We need the piece that closes the underside of a bench machine's key console and holds the console to the lid of the electronics box.

Datum: middle of the console's front edge, on the lid's surface; x across, y up the slope.

- The console shell has a recess 124.4 mm wide, from y 1.8 to 147.2, corners 5.2 radius, 3.04 mm deep. Only its right rim rests on the lid. In the recess are M3 threads at x ±56.5, y 7.5 and 141.5.
- The lid, 1.9 mm thick, has 4.5 mm holes at x -18 and 46, y 22 and 76. Screws come up through them from inside the box, after the console is closed.
- A ribbon with its plug passes through the lid's opening, x 2 to 26, y 52 to 68.

The lid lies under the console only from x -33.5 to the right edge and from y 8 to 90. The rest overhangs, so this piece carries hands leaning on the keys as well as the pull of the screws. Indoors, some oil mist. 200 a year.

This is a flat cover that must lie flush with the shell's rim, or the console rocks on the lid. Sheet 5052, 3.04 mm thick, fills the recess exactly in depth. Laser cutting gives the whole outline and every opening in one go, with no bends.

The outline is 123.9 x 144.9 mm, which leaves 0.25 mm all round in the recess.

The four M3 screws into the shell go in from below, and the head at the front right lies partly over the lid, so their holes are countersunk: 6.8 mm at the mouth and 1.7 mm deep, inside the sheet's thickness.

Once the console is closed, nobody can hold a nut inside it. The four lid positions therefore get 5.4 mm holes for pressed-in M4 clinch nuts, whose threads also wear less than threads cut in the soft sheet. The ribbon opening repeats the lid's 24 x 16 mm, with 4 mm corners. These don't blunt its rim, which the laser leaves sharp enough to cut the cable, so the edge is broken by 0.3 mm all round, on both faces. The cable crosses the rim of the lid's opening too, and the lid's designer is asked to break that one by 0.3 mm on both faces as well.

CAD program (FreeCAD, mm):

```python
"""Console floor."""

import FreeCAD as App
import Part
from FreeCAD import Vector


def grid(first, second):
    return [(a, b) for a in first for b in second]


def both(half, middle=0):
    return middle - half, middle + half


CLEARANCE = {2.5: 2.9, 3: 3.4, 4: 4.5, 5: 5.5, 6: 6.6}
SUNK_HEAD = 2.24  # ISO 10642, times the thread's diameter
CLINCH_HOLE = {3: 4.2, 4: 5.4}
CONSOLE_W = 128
CONSOLE_L = 149
CONSOLE_R = 7
CONSOLE_FLOOR, FLOOR_INSET = 3.04, 1.8
FLOOR_SCREWS = grid(both(56.5), (7.5, CONSOLE_L - 7.5))
LID_BOLTS, RIBBON_SLOT = grid((-18, 46), (22, 76)), ((2, 26), (52, 68))
SLOT_EDGE = 0.3  # the laser's sharp rim would cut the ribbon


def pad(across, up, r, height):
    """A plate on the XY plane with its upright edges rounded."""
    box = Part.makeBox(across[1] - across[0], up[1] - up[0], height, Vector(across[0], up[0], 0))
    return box.makeFillet(r, [e for e in box.Edges if e.BoundBox.ZLength > height / 2])


def hole(places, d, depth):
    return [Part.makeCylinder(d / 2, depth, Vector(x, y, 0)) for x, y in places]


def countersunk(places, m, depth):
    mouth = SUNK_HEAD * m + 0.04
    sunk = (mouth - CLEARANCE[m]) / 2
    cutters = []
    for x, y in places:
        head = Part.makeCone(mouth / 2, CLEARANCE[m] / 2, sunk, Vector(x, y, 0))
        shank = Part.makeCylinder(CLEARANCE[m] / 2, depth - sunk, Vector(x, y, sunk))
        cutters.append(head.fuse(shank))
    return cutters


def console_outline(inset, height):
    return pad(both(CONSOLE_W / 2 - inset), (inset, CONSOLE_L - inset), CONSOLE_R - inset, height)


def on_slot_rim(edge):
    (x0, x1), (y0, y1) = RIBBON_SLOT
    c = edge.CenterOfMass
    return edge.BoundBox.ZLength < 0.01 and x0 - 0.1 < c.x < x1 + 0.1 and y0 - 0.1 < c.y < y1 + 0.1


part = console_outline(FLOOR_INSET + 0.25, CONSOLE_FLOOR).cut(pad(*RIBBON_SLOT, 4, CONSOLE_FLOOR))
# below and above
part = part.makeChamfer(SLOT_EDGE, [e for e in part.Edges if on_slot_rim(e)])
part = part.cut(hole(LID_BOLTS, CLINCH_HOLE[4], CONSOLE_FLOOR))
part = part.cut(countersunk(FLOOR_SCREWS, 3, CONSOLE_FLOOR))

result = part.removeSplitter()
Part.show(result)
```
